The rear wheel of a robot's track turns on a fixed stub axle, which also sets the belt's tension. Distances run outboard from the outer face of the side frame.

- The frame is 10 mm thick, with a slot 12.1 mm wide that lets the axle slide 12 mm. An M4 screw at mid-thickness draws it along the slot. It must then be clamped firmly.
- Two ball bearings, 12 mm bore and 6 wide, sit at 15 to 21 and at 37 to 43 mm. A spacer 16 mm long stands between their inner rings.
- An end cap presses on the outer bearing's inner ring. It is held by a central M6 countersunk screw that reaches 11 mm into the axle.
- Up to 20 mm is free inboard of the frame.
- The wheel pulls with up to 300 N, at 30 mm.
- Wet and gritty. 500 a year.

Every face of this axle is round, so it is one turned piece in 7075, hard-anodised, with one cross hole.

A 12 mm shank slides in the slot, and an M4 thread across it takes the tension screw. Inboard, an M8 stud takes a nut on a heavy washer, 21 mm across and 4 mm thick. The washer bridges the slot, which a bare nut of 13 mm across flats would not. Outboard, a flange 24 mm across bears on the frame. The wheel's moment is 300 x 30 = 9000 N mm. Where the slot is open under the flange, the flange bears only 10.4 mm out along it, so the stud must pull at least 870 N. That is 29 MPa in its 6.2 mm neck, and leaves plenty for tightening.

From the flange, a 15 mm neck runs out to a shoulder at 15 mm, where the first bearing stops. Beyond it the seat is 12 mm across. At that step the bending is 300 x 15 = 4500 N mm, or 27 MPa. The axle ends 0.3 mm short of the outer bearing's face, so that the cap clamps the ring and not the axle. The M6 thread is 13 mm deep.

The part in CadQuery (millimetres):

```python
"""Idler axle."""

import math
import cadquery as cq

NOSE_W = 106
B6901 = (12, 24, 6)
FRAME_T = 10
FRAME_W = NOSE_W + FRAME_T
IDLER_HUB_W, IDLER_HUB_L = 130.5, 29.5
COARSE = {2.5: 0.45, 3: 0.5, 4: 0.7, 5: 0.8, 6: 1, 8: 1.25, 12: 1.5, 16: 1.5, 20: 1.5, 22: 1}  # from M12 on, fine threads


def turned(points):
    """A closed (radius, z) outline, revolved about Z."""
    return cq.Workplane("XZ").polyline(points).close().revolve(360, (0, 0, 0), (0, 1, 0))


def tapped(z, d, depth):
    """Blind threads, with the tap drill running on below them."""
    core = d - COARSE[d]
    end = depth + 1.6 * COARSE[d]
    tip = end + core / 2 * math.tan(math.radians(20))
    return turned([(0, z), (d / 2, z), (d / 2, z - depth), (core / 2, z - depth), (core / 2, z - end), (0, z - tip)])


def from_w(origin, points):
    return [(r, w - origin) for r, w in points]


IDLER_BEARINGS_W = (IDLER_HUB_W + 0.5, IDLER_HUB_W + IDLER_HUB_L - 1 - B6901[2])
IDLER_END_W = IDLER_BEARINGS_W[1] + B6901[2]
IDLER_AXLE = from_w(FRAME_W, [(3.2, 91), (4, 91.8), (4, 104.2), (3.1, 104.2), (3.1, 106.7), (5.7, 106.7), (6, 107), (6, FRAME_W), (12, FRAME_W), (12, FRAME_W + 3), (7.5, FRAME_W + 3),
                              (7.5, IDLER_BEARINGS_W[0]), (6, IDLER_BEARINGS_W[0]), (6, IDLER_END_W - 0.8), (5.5, IDLER_END_W - 0.3)])

bottom, top = IDLER_AXLE[0][1], IDLER_AXLE[-1][1]
cross_hole = cq.Workplane("YZ", origin=(0, 0, -FRAME_T / 2)).circle(4 / 2).extrude(12, both=True)

result = (
    turned([(0, bottom), *IDLER_AXLE, (0, top)])
    .cut(tapped(top, 6, 13))
    .cut(cross_hole)
)
```
